- Job: join a pedestal hub to three ball joints that lift and tilt it. 400 a year.
- Datum: hub axis, joint plane Z 0; angles from the rear.
- Joints: radius 108, at 0° and ±132°, pins tangential. Bearing rings 22 × 7 mm, each under a plate with 2.5 mm spigot and two M3 screws, 15.5 inboard, Z ±9.5.
- Joint blocks stop each arm 16.5 outboard and 15.5 below its joint. Clear width along the pin: −10 to +10.5, but only −6 at a 17 mm boss round the pin; + is toward the pin's head, anticlockwise seen from above; 5° side tilt.
- Hub: 56 mm foot at Z 4.5, M4 threads at radius 23.5, 45° and every 90°; 36 mm wire passage.
- Water collar: seat Z 15.5; underside boss to Z 9.5, radius 38, running forward 52 wide; M5 threads at radius 55, ±48° and ±132°.
- Gauge rods at radius 68 on the joint angles: 9.2 mm across corners, feet at Z 7.5, M5 threads.
- 3 mm dowels at radius 116, same angles, 6 proud.
- Loads: 480 N up at the hub; 206 N working, 811 N peak at a joint.

Three bearings and the hub must keep their places relative to each other, so the carrier is one piece of 6061-T6. It is milled from the top, then the underside, then at each eye on an angle plate.

The body is 28 mm deep and the arms are 12 mm thick. At the eyes the underside steps down to make 31 mm, which leaves 4.5 mm above and below the bearing. The 12 mm holds the 7 mm ring, with 2.5 mm for the retainer's spigot on one side and a 1.5 mm shoulder on the other, under a 1 mm recess that clears the boss when the arm tilts.

Each arm joins the body through 20 mm fillets. At the rod hole, where about 9 mm of width remains, 811 N × 40 mm gives about 28 MPa.

All hub, collar and rod screws enter from below in counterbores, so the top stays free. Rods stand in 9.3 mm sockets, 8 mm deep. The hub sits in a 3 mm deep register, and a recess open to the front takes the collar's boss. The arm ends are crowned with a 3 mm flat for the stop.

CAD program (FreeCAD, mm):

```python
"""Carrier."""

import math

import FreeCAD as App
import Part
from FreeCAD import Vector

JOINT_RADIUS = 108
ARM_ANGLES = (132, -132, 0)  # the two front arms stand 96 degrees apart, closer than a third of a turn
PITCH = {2: 0.4, 2.5: 0.45, 3: 0.5, 4: 0.7, 5: 0.8}
TAP_DRILL = {2.5: 2.05, 3: 2.5, 4: 3.3, 5: 4.2}
CLEARANCE = {2: 2.4, 2.5: 2.9, 3: 3.4, 4: 4.5, 5: 5.5}
COUNTERBORE = {4: 7.5, 5: 9.5}
LEAD_IN = 0.3
FIT = 0.02  # interference of the pressed bearing rings and dowels, taken off their bores
REAM_STOCK = 0.2
EYE_D = 22
EYE_W = 7
EYE_LIP_D = 19.5
EYE_RECESS_D = 26
EYE_RECESS = 1
EYE_THREAD = 7
EYE_HOLES = [(15.5, -9.5), (15.5, 9.5)]  # inboard of the joint's centre, one below and one above it
BODY_R, CARRIER_TOP, CARRIER_BOTTOM, CARRIER_FRONT, WEB_R = 63, 15.5, -12.5, -57, 20
ARM_T, ARM_END, ARM_TOP_R, ARM_BOTTOM_R, ARM_STEP = 12, 16.5, 6, 14, 75
STOP_LAND = 3  # width of the flat on the crowned arm end, which meets the joint block
RECESS_R, RECESS_Z, NOTCH_W, HUB_FOOT, PASSAGE_D = 39, 7.5, 64, 4.5, 36
COLLAR_BOLT_R, COLLAR_BOLT_ANGLES, BOLT_SEAT, BOLT_NOTCH_W = 55, (48, -48, 132, -132), -1.5, 10
HUB_BOLT_R = 23.5
HUB_BOLT_SEAT = -8.5
ROD_R = 68
ROD_SEAT_D = 9.3
ROD_SINK = 8
DOWEL_D = 3
DOWEL_SINK = 4
DOWEL_DRILLED = 4.7
DOWEL_R = JOINT_RADIUS + 8
COLLAR_FRONT = -61
HUB_SPIGOT_D = 56
ORIGIN = Vector(0, 0, 0)
UP = Vector(0, 0, 1)
DOWN = Vector(0, 0, -1)


def polar(radius, angle):
    return radius * math.cos(math.radians(angle)), radius * math.sin(math.radians(angle))


def sink(d, depth, point, direction=DOWN):
    return Part.makeCylinder(d / 2, depth, point, direction)


def drilled_depth(size, thread):
    return thread + 2 * PITCH[size]


def tapped(size, thread, point, direction=DOWN):
    return [
        sink(size, thread, point, direction),
        sink(TAP_DRILL[size], drilled_depth(size, thread), point, direction),
    ]


def seat(d, depth, point, direction=DOWN):
    """A bore with its lead-in."""
    return [
        sink(d, depth, point, direction),
        Part.makeCone(d / 2 + LEAD_IN, d / 2 - LEAD_IN, 2 * LEAD_IN, point, direction),
    ]


def through(d, x, y):
    return Part.makeCylinder(d / 2, 4 * CARRIER_TOP, Vector(x, y, -2 * CARRIER_TOP))


def prism(edges, height):
    return Part.Face(Part.Wire(edges)).extrude(Vector(0, 0, height))


def carrier_outline():
    """Each arm ends in a crown about its joint, so that it can turn on its stop; the eye's profile cuts the land on it."""
    side = polar(JOINT_RADIUS, ARM_ANGLES[0])[1] * CARRIER_FRONT / polar(JOINT_RADIUS, ARM_ANGLES[0])[0]
    height = 2 * CARRIER_TOP
    z = -CARRIER_TOP

    crown_r = math.hypot(ARM_END, STOP_LAND / 2)
    shoulder = JOINT_RADIUS + math.sqrt(crown_r**2 - (ARM_T / 2) ** 2)
    low = Vector(shoulder, -ARM_T / 2, z)
    high = Vector(shoulder, ARM_T / 2, z)
    crown = Part.Arc(low, Vector(JOINT_RADIUS + crown_r, 0, z), high).toShape()
    sides = Part.makePolygon([high, Vector(0, ARM_T / 2, z), Vector(0, -ARM_T / 2, z), low])
    arm = prism([crown] + sides.Edges, height)

    body = Part.makeCylinder(BODY_R, height, Vector(0, 0, z))
    body = body.cut(Part.makeBox(BODY_R, 2 * BODY_R, height, Vector(CARRIER_FRONT - BODY_R, -BODY_R, z)))
    front = Part.makePolygon([
        Vector(0, 0, z),
        Vector(CARRIER_FRONT, side, z),
        Vector(CARRIER_FRONT, -side, z),
        Vector(0, 0, z),
    ])
    arms = [arm.rotated(ORIGIN, UP, angle) for angle in ARM_ANGLES]
    body = body.multiFuse([prism(front.Edges, height)] + arms).removeSplitter()

    # upright edges where the arms leave the body
    webs = [
        e for e in body.Edges
        if abs(e.CenterOfMass.z) < 0.001
        and BODY_R - 1 < math.hypot(e.CenterOfMass.x, e.CenterOfMass.y) < JOINT_RADIUS - ARM_END
    ]
    return body.makeFillet(WEB_R, webs)


def arm_end_profile():
    """Seen along the pin, about the joint's centre, (outward, up)."""
    block = Part.makeBox(2 * ARM_END, 2 * ARM_T, 2 * CARRIER_TOP, Vector(-ARM_END, -ARM_T, -CARRIER_TOP))
    for z, radius in ((CARRIER_TOP, ARM_TOP_R), (-CARRIER_TOP, ARM_BOTTOM_R)):
        edges = [e for e in block.Edges if (e.CenterOfMass - Vector(ARM_END, 0, z)).Length < 0.001]
        block = block.makeFillet(radius, edges)
    return block


COLLAR_BOLTS = [polar(COLLAR_BOLT_R, angle) for angle in COLLAR_BOLT_ANGLES]
HUB_BOLTS = [polar(HUB_BOLT_R, 45 + 90 * i) for i in range(4)]
RODS = [polar(ROD_R, angle) for angle in ARM_ANGLES]
DOWELS = [polar(DOWEL_R, angle) for angle in ARM_ANGLES]

corners = Part.makeBox(2 * ARM_END, 2 * ARM_T, 4 * ARM_END, Vector(0, -ARM_T, -2 * ARM_END))
corners = corners.cut(arm_end_profile())
corners.translate(Vector(JOINT_RADIUS, 0, 0))

carrier = carrier_outline()
carrier = carrier.cut(Part.makeCone(
    ARM_STEP + CARRIER_TOP + CARRIER_BOTTOM, ARM_STEP, CARRIER_TOP + CARRIER_BOTTOM, Vector(0, 0, -CARRIER_TOP)
))

keyhole = Part.makeCylinder(RECESS_R, CARRIER_TOP, Vector(0, 0, RECESS_Z))
keyhole = keyhole.fuse(
    Part.makeBox(-COLLAR_FRONT, NOTCH_W, CARRIER_TOP, Vector(COLLAR_FRONT, -NOTCH_W / 2, RECESS_Z))
).removeSplitter()
carrier = carrier.cut(keyhole)

for tool in seat(HUB_SPIGOT_D, RECESS_Z - HUB_FOOT, Vector(0, 0, RECESS_Z)):
    carrier = carrier.cut(tool)
carrier = carrier.cut(through(PASSAGE_D, 0, 0))

for size, places, level in ((5, COLLAR_BOLTS + RODS, BOLT_SEAT), (4, HUB_BOLTS, HUB_BOLT_SEAT)):
    for x, y in places:
        carrier = carrier.cut(through(CLEARANCE[size], x, y))
        carrier = carrier.cut(sink(COUNTERBORE[size], CARRIER_TOP, Vector(x, y, level)))

# notches from the collar bolts out through the side of the body
notch_z = BOLT_SEAT - CARRIER_TOP
notch_end = 2 * BODY_R - COLLAR_BOLT_R
a = Vector(COLLAR_BOLT_R, BOLT_NOTCH_W / 2, notch_z)
b = Vector(COLLAR_BOLT_R, -BOLT_NOTCH_W / 2, notch_z)
notch_arc = Part.Arc(a, Vector(COLLAR_BOLT_R - BOLT_NOTCH_W / 2, 0, notch_z), b).toShape()
notch_sides = Part.makePolygon([
    b,
    Vector(notch_end, -BOLT_NOTCH_W / 2, notch_z),
    Vector(notch_end, BOLT_NOTCH_W / 2, notch_z),
    a,
])
notch = prism([notch_arc] + notch_sides.Edges, CARRIER_TOP)
for angle in COLLAR_BOLT_ANGLES[:2]:
    carrier = carrier.cut(notch.rotated(ORIGIN, UP, angle))

for x, y in RODS:
    carrier = carrier.cut(sink(ROD_SEAT_D, ROD_SINK, Vector(x, y, CARRIER_TOP)))
for x, y in DOWELS:
    carrier = carrier.cut(sink(DOWEL_D - FIT, DOWEL_SINK, Vector(x, y, CARRIER_TOP)))
    carrier = carrier.cut(sink(DOWEL_D - REAM_STOCK, DOWEL_DRILLED, Vector(x, y, CARRIER_TOP)))

# the eye of the arm along X, its pin along Y
head = Vector(JOINT_RADIUS, ARM_T / 2, 0)
inward = Vector(0, -1, 0)
eye = [corners]
eye += seat(EYE_D - FIT, (ARM_T + EYE_W) / 2, head, inward)
eye.append(sink(EYE_LIP_D, ARM_T, head, inward))
eye.append(sink(EYE_RECESS_D, EYE_RECESS, Vector(JOINT_RADIUS, -ARM_T / 2, 0), Vector(0, 1, 0)))
for inboard, z in EYE_HOLES:
    eye += tapped(3, EYE_THREAD, Vector(JOINT_RADIUS - inboard, ARM_T / 2, z), inward)
for angle in ARM_ANGLES:
    for tool in eye:
        carrier = carrier.cut(tool.rotated(ORIGIN, UP, angle))

result = carrier.removeSplitter()
Part.show(result)
```
